On smooth tables and floors, the heel wheels of a shuffling toy must grip while the foot pushes back, with up to 1.8 N shared by two wheels. This part sits in a groove of the acetal wheel, 7.6 mm across its floor and 2.2 mm wide, between a 9.0 mm flange and an 8.6 mm lip over which it is fitted by hand. The plain toe wheels of the same foot are 10 mm across, and the heel should stand level with them or up to 0.4 mm higher; 800,000 a year are needed.

Grip on a smooth table calls for rubber, and natural rubber also stretches far enough to go on without cement. The tyre is a plain ring, 2.2 mm wide to fill the groove, compression moulded on a core pin.

The bore is 6.9 mm, so on the 7.6 mm groove floor it stays stretched by 10 %. That tension keeps it from creeping round the wheel. To pass the lip it must stretch to 8.6 mm, about 25 %, which fingers manage easily.

It is moulded 10 mm across. Stretched, it grows to about 10.5 mm, so the heel rides some 0.25 mm higher than the toe, within the limit. The rubber then stands about 0.75 mm beyond the flange, and only rubber touches the floor. The section is a plain rectangle, with no tread pattern.

The model, in build123d:

```python
"""Tyre."""

from build123d import *

WHEEL_D = 10
TYRE_W = 2.2
TYRE_SEAT_D = 7.6
TYRE_STRETCH = 1.1


def turned(*points):
    """A solid of revolution about Z from (diameter, z) corners."""
    with BuildPart() as part:
        with BuildSketch(Plane.XZ):
            with BuildLine():
                Polyline([(d / 2, z) for d, z in points], close=True)
            make_face()
        revolve(axis=Axis.Z)
    return part.part


bore = TYRE_SEAT_D / TYRE_STRETCH

result = turned((bore, 0), (WHEEL_D, 0), (WHEEL_D, TYRE_W), (bore, TYRE_W))
```
